Please design one rubber seal that serves in both places on a brake pump's piston, so 40,000 a year.

The bore is 19.05 mm, honed. Each groove in the piston has a floor of 12.5 mm diameter and is 3.8 mm wide. In front, the seal holds 54 bar in use and 100 bar at proof, backed by a piston head of 18.85 mm. It slides 10 mm each way and crosses a 0.5 mm port in the bore's wall.

When the piston springs back, fluid must pass the front seal from behind at very little suction. At the rear place, the seal only keeps reservoir fluid in and air out. The return spring has just 26 N at rest, so friction must be small. The fluid is DOT 4, from -40 to 120 °C.

Sealing one way and opening the other calls for a lip on a heel that stands clear of the bore until pressure spreads it. EPDM stands DOT 4 and the temperatures.

The lip is 19.45 mm across, 0.2 mm a side over the bore, and pressure spreads it further. The heel is 17.65 mm, 0.7 mm a side under the bore. Fitting stretches the 11.9 mm hole to 12.5, which moves the heel out by less than 0.3 mm, so about 0.4 mm stays open for refill fluid, less when hot and swollen. Without pressure, only the thin lip rubs.

The heel is 1.6 mm thick and the whole cup 3.6 mm long, which leaves 0.2 mm of float in the groove. A second, inner lip grips the groove's floor.

The cup is pressed in a mould that parts on the flat ends of the lips, inside the sealing edges. Flash there can't cause a leak.

The part in FreeCAD (millimetres):

```python
"""Cup."""

import FreeCAD as App
import Part
from FreeCAD import Vector

BORE = 19.05
PISTON_GROOVE_D = 12.5
CUP_H, CUP_HEEL, CUP_LIP = 3.6, 1.6, 0.9  # a cup floats 0.2 in its groove
CUP_STRETCH, CUP_GRIP = 0.3, 0.2  # on the piston and in the bore: 13% of squeeze together
CUP_FLARE = 0.9  # the lip stands out beyond the heel, which clears the bore even when stretched and swollen, so that fluid passes it on a quick return


def turned(*profile):
    """A round solid about z from its (radius, z) outline."""
    points = [Vector(r, 0, z) for r, z in profile]
    face = Part.Face(Part.makePolygon(points + points[:1]))
    return face.revolve(Vector(0, 0, 0), Vector(0, 0, 1), 360)


inner, lip = PISTON_GROOVE_D / 2 - CUP_STRETCH, BORE / 2 + CUP_GRIP
heel = lip - CUP_FLARE

result = turned((inner, 0), (heel, 0), (heel, CUP_HEEL), (lip, CUP_H), (lip - CUP_LIP, CUP_H), (heel - CUP_LIP, CUP_HEEL),
                (inner + CUP_LIP + 0.4, CUP_HEEL), (inner + CUP_LIP, CUP_H), (inner, CUP_H))
Part.show(result)
```
